- A red Y-shaped badge that runs up the middle of a toy robot's chest and out to both shoulders. It is decoration, but a child will pick at it.
- 100,000 a year.
- Datum: a 3.1 mm hole on the chest's centre line. Two 3.4 mm holes lie 39 mm to each side and 45.5 up. All run straight back through a 2 mm wall.
- The chest is flat to 22 mm above the datum. It then falls back in facets: 6 mm back at 37 up, and 22 mm back at 54.5 up. From about 46 mm off the centre line it falls back sideways too, to 13 mm back at 59.5 out and 32 up.
- Doors stand on both sides of the stem. Their edges are 6.5 mm from the centre line up to 12 above the datum, and 9.5 at their tops, 16.8 up.
- A lens fills the fork, from 25 up at the centre to 19.5 out at 35.5 up.
- Brows bulge below the arms, up to 36 mm above the datum.
- No edge may lift enough for a fingernail.

Because the chest is faceted, a flat badge would touch it only at a few places. I give the yoke a back that follows every facet and a face 2.4 mm above it, so the thickness stays even and the edges lie close. It is moulded in red ABS, which needs no paint and cements well to an ABS chest. The mould's parting follows the same facets.

Three pegs of about 3 mm reach 2.5 mm below the chest surface. The lower one fits its hole closely and locates the piece. The two far ones have about 0.4 mm of room, since shrinkage over 78 mm could otherwise keep them from entering.

The stem is about 6 mm wide at its narrowest and stays at least 1.5 mm from the doors. The arms spread to 116 mm, leave room for the lens in the fork, and each carry a low ridge.

The model, in FreeCAD:

```python
"""Yoke, drawn where it sits on the robot: X to the robot's left, Z up, its front toward -Y. The datum hole is at x = 0, z = 255, in the chest's flat face at y = -47."""

import math
import FreeCAD as App
import Part
from FreeCAD import Vector

DRAFT = math.tan(math.radians(1))
PIN_DRAFT = math.tan(math.radians(0.6))  # pegs
BEVEL = 0.7  # the slope of a raised panel's edge
PEG_D = 3
NECK_Z = 318
CHEST_Y = -47
RIM = [(31, 216.5), (41, 223), (59, 243), (61, 258), (61, 304), (58, 314), (50, NECK_Z)]
CHEST = [(0, [(54, 238.4), *RIM[2:]]), (-16, [(49, 317.7), (57, 311)]), (-25, [(48, 309.5), (58.5, 299)]), (-34, [(59.5, 287), (59.5, 259), (57, 245)]),
         (-41, [(22, 292), (46, 291)]), (CHEST_Y, [(47, 239.6), (52, 244), (52, 274), (20, 277)])]
BROW = [(-36, [(9, 272.2), (46, 272.2), (52, 285), (43, 291), (27, 288), (22, 282)]), (-49, [(45, 272.6), (42, 283), (26, 284)]), (-55, [(12, 272.7), (30, 272.7), (21, 277)])]
YOKE = [(0, 240), (4.4, 240.4), (3.4, 244), (3.2, 262), (5, 268), (8.5, 274), (21, 283), (25, 291), (44, 299), (52, 291.5), (58, 288.5), (57, 299), (49, 309.5), (46.5, 309.5), (18, 294), (20.5, 290.5), (12, 284.5), (0, 279.5)]
YOKE_RIDGE = [(24, 294.2), (25.5, 292.8), (43.5, 301), (42.5, 303.2)]
YOKE_PEGS = [(0, 255), (39, 300.5), (-39, 300.5)]


def both(shape):
    """A left-hand shape and its mirror image."""
    return [shape, shape.mirror(Vector(0, 0, 0), Vector(1, 0, 0))]


def whole(half):
    """The symmetric outline whose left half is given."""
    return [*half, *((-x, z) for x, z in reversed(half) if x)]


def polygon(points):
    return Part.makePolygon([*points, points[0]])


def solid(rings):
    """The solid enclosed by flat faces with these corners."""
    shell = Part.Compound([Part.Face(polygon(ring)) for ring in rings])
    shell.sewShape()
    return Part.Solid(shell)


def post(at, tip, root, d, draft=PIN_DRAFT):
    """A drafted boss along Y that has diameter d at its tip."""
    x, z = at
    length = abs(root - tip)
    return Part.makeCone(d / 2, d / 2 + draft * length, length, Vector(x, tip, z), Vector(0, root - tip, 0))


def facet_planes(points):
    planes = []
    for i, a in enumerate(points):
        for j in range(i + 1, len(points)):
            for c in points[j + 1:]:
                normal = (points[j] - a).cross(c - a)
                size = normal.Length
                if size < 1e-6:
                    continue
                for way in (1, -1):
                    n = normal * (way / size)
                    d = n.dot(a)
                    if all(n.dot(p) < d + 1e-7 for p in points) and not any((n - m).Length < 1e-5 for m, e in planes):
                        planes.append((n, d))
    return planes


def faceted(layers, grow=0, twin=False):
    """The convex armour plate over the corners of its layers, with every facet but the first layer moved out by grow. A room (grow < 0) runs past the first layer. twin: symmetric in x."""
    points = [Vector(way * x, y, z) for y, corners in layers for x, z in corners for way in ((1, -1) if twin else (1,))]
    planes = []
    for n, d in facet_planes(points):
        if n.y < 0.999999:
            d += grow
        elif grow < 0:
            d += 0.5
        planes.append((n, d))
    rings = []
    for n, d in planes:
        u = n.cross(Vector(1, 0, 0) if abs(n.x) < 0.9 else Vector(0, 1, 0))
        u.normalize()
        v = n.cross(u)
        ring = [n * d + u * i + v * j for i, j in ((-999, -999), (999, -999), (999, 999), (-999, 999))]
        for m, e in planes:
            if m is n:
                continue
            out = [m.dot(p) - e for p in ring]
            kept = []
            for p, q, s, t in zip(ring, ring[1:] + ring[:1], out, out[1:] + out[:1]):
                if s <= 1e-8:
                    kept.append(p)
                if min(s, t) < -1e-8 and max(s, t) > 1e-8:
                    kept.append(p + (q - p) * (s / (s - t)))
            ring = kept
        ring = [p for p, q in zip(ring, ring[1:] + ring[:1]) if (q - p).Length > 1e-6]
        if len(ring) > 2:
            rings.append(ring)
    return solid(rings)


def inward(outline):
    """For each corner, the move that draws its two sides in by 1."""
    sides = list(zip(outline, outline[1:] + outline[:1]))
    turn = math.copysign(1, sum(p[0] * q[1] - p[1] * q[0] for p, q in sides))
    normals = [(turn * (p[1] - q[1]) / math.dist(p, q), turn * (q[0] - p[0]) / math.dist(p, q)) for p, q in sides]
    moves = []
    for (a, b), (c, d) in zip(normals[-1:] + normals, normals):
        det = a * d - b * c
        u, v = ((d - b) / det, (a - c) / det) if abs(det) > 1e-6 else (a, b)
        size = max(math.hypot(u, v) / 2, 1)
        moves.append((u / size, v / size))
    return moves


def inset(outline, by):
    return [(u + by * du, v + by * dv) for (u, v), (du, dv) in zip(outline, inward(outline))]


def bevelled(outline, a, b, skin):
    """An outline drawn along Y from a to b, toward the front, whose sides lean in where they come through the skin."""
    sides = list(zip(outline, outline[1:] + outline[:1]))
    width = abs(sum(p[0] * q[1] - p[1] * q[0] for p, q in sides)) / sum(math.dist(*side) for side in sides)
    lean = BEVEL * min(1, width / 2.2, min(math.dist(*side) for side in sides) / 2)
    centre = [sum(k) / len(outline) for k in zip(*outline)]

    def corner(p, move):
        x, z = [c + 0.05 * m + 0.01 * (o - c) for c, m, o in zip(p, move, centre)]
        inside = Part.makeLine(Vector(x, a, z), Vector(x, b, z)).common(skin)
        return p, move, min(v.Y for v in inside.Vertexes)

    def follow(p, q, splits=2):
        """More corners where the skin bulges between two."""
        if not splits or math.dist(p[0], q[0]) < 5:
            return [p]
        middle = corner(*([(i + j) / 2 for i, j in zip(p[k], q[k])] for k in (0, 1)))
        if abs(middle[2] - (p[2] + q[2]) / 2) > 0.5:
            return follow(p, middle, splits - 1) + follow(middle, q, splits - 1)
        return [p]

    corners = [corner(p, move) for p, move in zip(outline, inward(outline))]
    ring = [c for p, q in zip(corners, corners[1:] + corners[:1]) for c in follow(p, q)]

    def at(rise, level=None):
        by = lean * (rise + 0.5)
        return [Vector(x + by * dx, top - rise if level is None else level, z + by * dz) for (x, z), (dx, dz), top in ring]

    rings = [at(-2.4, a), at(-2.4), at(0.8), at(0.8, b)]
    faces = [rings[0], rings[-1]]
    for low, high in zip(rings, rings[1:]):
        for p, q, r, s in zip(low, low[1:] + low[:1], high[1:] + high[:1], high):
            n = (q - p).cross(s - p)
            if abs(n.dot(r - p)) < 1e-8 * n.Length:
                faces.append([p, q, r, s])
            else:
                faces += [[p, q, r], [p, r, s]]
    return solid(faces)


def panel(outline, a, b, skin):
    """A raised panel with bevelled edges: an outline drawn along Y from a to b, as far as a grown body reaches."""
    return bevelled(outline, a, b, skin).common(skin)


def plate(outline, a, b, skin):
    """The same with no more than draft on its edges, for trim that is a piece of its own."""
    by = DRAFT * abs(b - a) / 2
    wires = [polygon([Vector(x, y, z) for x, z in inset(outline, way * by)]) for y, way in ((a, -1), (b, 1))]
    return Part.makeLoft(wires, True, True).common(skin)


def chest(grow):
    return faceted(CHEST, grow, twin=True)


def make_yoke():
    part = plate(whole(YOKE), -15, -55, chest(2.4))
    part = part.fuse(both(panel(YOKE_RIDGE, -15, -55, chest(3))))
    part = part.cut([chest(0), *both(faceted(BROW))])
    skin, room = chest(1), chest(-2.5)
    pegs = [post(at, -28 if at[0] else CHEST_Y + 3, -60, PEG_D - 0.1).common(skin).cut(room) for at in YOKE_PEGS]
    return part.fuse(pegs).removeSplitter()


result = make_yoke()
Part.show(result)
```
